Six open tube ends on every drying rack need closing against rain and to cover their sharp edges, which makes 120,000 closures a year. The tubes are painted steel, 25 mm square outside with 2 mm corners, and 22.6 mm square inside with 0.8 mm corners. Measured from the tube's end, a drain hole starts 18 mm in and must stay open. On two of the six the end swings inside a bracket, so nothing may stand more than 3.5 mm beyond it. The part is pushed in by hand or with a light press, has to stay put through years of sun and knocks, and carries no load.

A soft moulding can grip a bore that varies a little, so this is TPE from a two-plate mould.

The flange covers the full 25 mm square with matching corners. It is 2.5 mm thick with a rounded top edge, inside the room in the bracket. The shank is 14 mm long and stops 4 mm short of the drain.

The shank itself is 22.3 mm square and slides in freely. The grip comes from three lengthwise ribs on each side, 1.5 mm wide and 23.5 mm across at the flange, so each is squeezed by about 0.45 mm. They taper slightly and have chamfered tips to start them in the tube. Lengthwise ribs also draw straight out of the mould.

The shank is hollow, with a wall that thins from 1.8 mm at the flange to 1.3 mm at the tip, which saves material and lets the sides give.

The model, in FreeCAD:

```python
"""Tube plug. Its flange stands on z = 0 and its ribbed shank points to -z."""

import math

import FreeCAD as App
import Part
from FreeCAD import Vector

TUBE = 25
WALL, CORNER = 1.2, 0.8  # tube wall and inside corner radius
BORE = TUBE - 2 * WALL
PLUG_T = 2.5
PLUG_SHANK, PLUG_L, PLUG_WALL = 22.3, 14, 1.8
RIB_W, RIB_PITCH, RIB_DRAFT, RIB_TIGHT = 1.5, 6.5, 0.6, 0.9  # soft ribs, oversize in the bore


def rounded_square(size, radius, z):
    c = size / 2 - radius
    arcs = [
        Part.makeCircle(radius, Vector(x, y, z), Vector(0, 0, 1), 90 * i, 90 * i + 90)
        for i, (x, y) in enumerate([(c, c), (-c, c), (-c, -c), (c, -c)])
    ]
    edges = []
    for i, arc in enumerate(arcs):
        start = arcs[i - 1].Vertexes[-1].Point
        edges += [Part.makeLine(start, arc.Vertexes[0].Point), arc]
    return Part.Wire(edges)


def tapered_block(size, radius, height, taper):
    """Rounded square from z = 0 to height, narrowing by taper degrees a side."""
    inset = abs(height) * math.tan(math.radians(taper))
    base = rounded_square(size, radius, 0)
    end = rounded_square(size - 2 * inset, radius - inset, height)
    return Part.makeLoft([base, end], True, True)


def fillet_top(shape, radius):
    top = max(shape.Faces, key=lambda f: f.CenterOfMass.z)
    return shape.makeFillet(radius, top.Edges)


plug = fillet_top(tapered_block(TUBE, CORNER + WALL, PLUG_T, 2), 1)

shank = tapered_block(PLUG_SHANK, PLUG_WALL + 1, -PLUG_L, 1)

# Drafted rib profile with 1 mm chamfers at its lower corners
rib_top = (BORE + RIB_TIGHT) / 2
rib_l = PLUG_L - 1
slope = math.tan(math.radians(RIB_DRAFT))
rib_side = rib_top - (rib_l - 1) * slope
rib_end = rib_top - rib_l * slope - 1
rib = [
    (-rib_top, 0),
    (-rib_side, 1 - rib_l),
    (-rib_end, -rib_l),
    (rib_end, -rib_l),
    (rib_side, 1 - rib_l),
    (rib_top, 0),
]
profile = Part.makePolygon([Vector(x, -RIB_W / 2, z) for x, z in rib + rib[:1]])
rib_solid = Part.Face(profile).extrude(Vector(0, RIB_W, 0))
ribs = []
for angle in (0, 90):
    for i in (-1, 0, 1):
        ribs.append(
            rib_solid.translated(Vector(0, i * RIB_PITCH, 0)).rotated(
                Vector(0, 0, 0), Vector(0, 0, 1), angle
            )
        )
plug = plug.multiFuse([shank] + ribs).removeSplitter()

pocket = fillet_top(tapered_block(PLUG_SHANK - 2 * PLUG_WALL, 1, -PLUG_L, -1), 0.8)

result = plug.cut(pocket).removeSplitter()
Part.show(result)
```
